Two of these plates, one above the other, make a cradle that a gas cylinder leans back into. Datum is the midpoint between two vertical uprights; x points to the cylinder, y sideways.

- Uprights: 25.4 mm round, at y = ±139.7.
- Cylinder: 178 to 228 mm in diameter, its back at x = 108.
- Two upright webs, 3 and 6 mm thick, join the plates. They run from x = 23, y = 0 at 42 degrees to either side. Each has tabs 28 mm long, centred 24 and 80 mm along it. The 6 mm web runs on past the plate, and from 137 mm along it is taller than the gap between the plates.
- Strap buckle: two 1/4 in bolts at x = -15, y = ±22.2, each loading a plate with up to 1,500 N. Its cams turn within 23.5 mm of x = -44, y = -42.

Four per truck, 2,000 a year; no dies.

Everything this plate does lies in its own plane, so a flat laser-cut profile in 3 mm S235 suits it. It is tumbled, then welded and powder coated with the frame.

The seat has a 125 mm radius and spans 41 degrees each side. A 228 mm cylinder touches at the middle and has about 3 mm to the horns, which stop it rolling sideways. The horns are rounded to 18 mm so they don't dig into a cylinder being loaded.

Copes fit the inner sides of the uprights. The web slots have 0.5 mm of play, so the tabs locate the cradle before welding. An open slit through one horn lets the taller part of the 6 mm web pass.

The bolt holes are 7 mm, in ears of 9.5 mm radius. That leaves 6 mm of metal each side: 1,500 / (2 × 6 × 3) = 42 MPa. The ears clear the buckle's turning parts by 2 mm, and 8 mm fillets blend them into the back edge.

The model, in CadQuery:

```python
"""Cradle plate."""

import math

import cadquery as cq

SHEET = 3
PLATE = 5
FIT = 0.5  # of a tab or tube in its laser-cut seat, before welding
CLEAR_W = 244
SUPPORT_Y = CLEAR_W / 2 + PLATE
TUBE_D = 25.4
TUBE_R = TUBE_D / 2
LEG_Y = SUPPORT_Y + TUBE_R
SEAT_X, SEAT_R, SEAT_ANGLE = 108, 125, 41  # takes a cylinder of 228 mm
HORN_R, HORN_ANGLE = 18, 167
COPE_FRONT, COPE_BACK, BACK_X = (15, 136), (-11, 130), -6
BOLT_X, BOLT_Y, BOLT_HOLE, BOLT_EAR_R, EAR_BLEND = -15, 22.2, 7, 9.5, 8
RIB_APEX, RIB_ANGLE = 23, 42  # lengths along a rib count from the apex of the V
TAB_AT = (24, 80)
TAB_L = 28
FLARE_FROM = 137
RECEIVER_T = 6


def polar(center, radius, angle):
    """The point at an angle on a circle."""
    a = math.radians(angle)
    return center[0] + radius * math.cos(a), center[1] + radius * math.sin(a)


seat_center = (SEAT_X + SEAT_R, 0)
seat_end = 180 - SEAT_ANGLE
horn_center = polar(seat_center, SEAT_R + HORN_R, seat_end)
horn_start = -SEAT_ANGLE

plate = (
    cq.Workplane("XY")
    .moveTo(SEAT_X, 0)
    .threePointArc(
        polar(seat_center, SEAT_R, 180 - SEAT_ANGLE / 2),
        polar(seat_center, SEAT_R, seat_end),
    )
    .threePointArc(
        polar(horn_center, HORN_R, horn_start + HORN_ANGLE / 2),
        polar(horn_center, HORN_R, horn_start + HORN_ANGLE),
    )
    .tangentArcPoint(COPE_FRONT, relative=False)
    .lineTo(0, COPE_FRONT[1])
    .lineTo(0, COPE_BACK[1])
    .lineTo(*COPE_BACK)
    .lineTo(BACK_X, 2 * BOLT_Y)
    .lineTo(BACK_X, BOLT_Y + BOLT_EAR_R)
    .lineTo(BOLT_X, BOLT_Y + BOLT_EAR_R)
    .threePointArc((BOLT_X - BOLT_EAR_R, BOLT_Y), (BOLT_X, BOLT_Y - BOLT_EAR_R))
    .lineTo(BACK_X, BOLT_Y - BOLT_EAR_R)
    .lineTo(BACK_X, 0)
    .close()
    .extrude(SHEET)
)
plate = (
    plate.edges("|Z")
    .edges(
        cq.selectors.BoxSelector(
            (BACK_X - 1, BOLT_Y - BOLT_EAR_R - 1, -1),
            (BACK_X + 1, BOLT_Y + BOLT_EAR_R + 1, SHEET + 1),
        )
    )
    .fillet(EAR_BLEND)
)

# the jig draws the upright into the bottom of the cope
leg = cq.Workplane("XY").moveTo(0, LEG_Y + FIT / 2).circle(TUBE_R + FIT / 2).extrude(SHEET)
bolt = cq.Workplane("XY").moveTo(BOLT_X, BOLT_Y).circle(BOLT_HOLE / 2).extrude(SHEET)
plate = plate.cut(leg).cut(bolt).mirror("XZ", union=True)

rib_line, receiver_line = (
    cq.Workplane("XY", origin=(RIB_APEX, 0, 0)).transformed(rotate=(0, 0, angle))
    for angle in (-RIB_ANGLE, RIB_ANGLE)
)
for line, thickness in ((rib_line, SHEET), (receiver_line, RECEIVER_T)):
    tabs = (
        line.pushPoints([(s, 0) for s in TAB_AT])
        .rect(TAB_L + FIT, thickness + FIT)
        .extrude(SHEET)
    )
    plate = plate.cut(tabs)

# slit for the receiver's head
slit = (
    receiver_line.pushPoints([(FLARE_FROM + HORN_R, 0)])
    .rect(2 * HORN_R + FIT, RECEIVER_T + FIT)
    .extrude(SHEET, combine=False)
)
result = plate.cut(slit)
```
